One drive shaft has a gear at one end and a reducer's hollow output at the other. The same part closes both ends.

- Gear end: the gear's 90 mm hub stands 1 mm beyond the shaft. Its bore is 52, chamfered to 54, and its keyway reaches a radius of 30.3 mm. The part clamps this hub.
- Reducer end: the hollow output is 70 outside, bore 55 chamfered to 57, keyway to a radius of 31.8 mm. It ends 0.5 mm short of the shaft, and only has to be kept from walking off.
- Each shaft end has a central M12 thread for a countersunk socket screw, ISO 10642.
- The screw's head may not stand proud.
- Straight gear teeth, so no steady thrust; 240 a year.

The keyways set the diameter. The deeper one reaches a radius of 31.8, so a 70 mm disc covers it and shuts both keys in. It also matches the reducer's output, with nothing sticking out past it.

The screw sets the thickness. An M12 countersunk head is 7.4 deep. At 9 mm the cone fits completely and a straight land of 2.3 mm stays beneath it, where a thinner disc would run out to a sharp edge.

At the gear end the disc bridges a 1 mm gap and is pulled like a lid, so it is C45 rather than soft plate. It is turned and countersunk from bar, then blackened against rust. The outer rim has a 2 mm chamfer, since it faces people's hands.

The model, in FreeCAD:

```python
"""Shaft washer."""

import FreeCAD as App
import Part
from FreeCAD import Vector

WASHER_D = 70
WASHER_T = 9
CLEAR = {3: 3.4, 4: 4.5, 5: 5.5, 6: 6.6, 8: 9, 10: 11, 12: 13.5, 16: 17.5}
FLAT_HEAD = {6: 13.44, 12: 26.88, 16: 33.6}  # ISO 10642


def turned(*profile):
    """Revolves an outline of (radius, height)."""
    points = [Vector(r, 0, z) for r, z in profile]
    face = Part.Face(Part.makePolygon(points + points[:1]))
    return face.revolve(Vector(0, 0, 0), Vector(0, 0, 1), 360)


def countersunk(d, thickness):
    """For ISO 10642, from the top of a plate."""
    r, head = CLEAR[d] / 2, FLAT_HEAD[d] / 2
    return turned((0, 0), (r, 0), (r, thickness - head + r), (head, thickness), (0, thickness))


d = WASHER_D

washer = turned((0, 0), (d / 2 - 0.5, 0), (d / 2, 0.5), (d / 2, WASHER_T - 2), (d / 2 - 2, WASHER_T), (0, WASHER_T))
washer = washer.cut(countersunk(12, WASHER_T))

result = washer
Part.show(result)
```
